A steel rod holds an engine hood's door open. When the door is shut, the rod is stowed along the inside of its 2 mm skin, and this part carries it there, one at each end.

The rod is 8 mm thick and bent to a U: a back 400 mm long with two legs pointing down, each bend with a 12 mm radius on the rod's centreline. The back lies level, 24 mm from the skin, and rests on top of the part. One leg stays in its tab for good and turns there as a pivot, held by a nut below. The other lifts out.

In a gust the rod pulls on its pivot with about 220 N, level. At the part's height nothing else is within 60 mm of the skin. Two per machine, 80 a year.

The rod is already curving where it passes through the tab, so a round hole would jam on the bend. I use a slot, 26 mm long and 10 mm wide, which gives the rod 1 mm at each side and room for the curve. It is symmetrical, so the same piece serves the left and the right bend.

The slot's middle is 24 mm from the skin. With 9 mm of metal round its ends and its free side, the tab becomes 44 mm wide and 38 mm deep.

It is 5 mm S235, laser-cut and welded by its edge to the door. The 220 N acts in the plane of the tab: 220 x 24 = 5.3 Nm on a root 44 mm long, about 3 MPa. The thickness gives the pivoting leg some bearing length and makes the weld to thin sheet easy to handle.

The part in CadQuery (millimetres):

```python
"""Prop tab."""

import cadquery as cq

TAIL_Y = 1470
DOOR_T = 2
DOOR_DEEP = 66
DOOR_GAP = 2
PROP_AT = (80, 1512)
PROP_D = 8
PROP_R = 12
PROP_TAB = (44, 38)
PROP_TAB_T = 5

DOOR_BACK = TAIL_Y + DOOR_GAP + DOOR_DEEP

(wide, deep), skin = PROP_TAB, DOOR_BACK - DOOR_T - PROP_AT[1]
tab = (
    cq.Workplane("XY")
    .moveTo(0, skin - deep / 2)
    .rect(wide, deep)
    .moveTo(0, 0)
    .slot2D(2 * PROP_R + 2, PROP_D + 2)
    .extrude(PROP_TAB_T)
)

result = tab
```
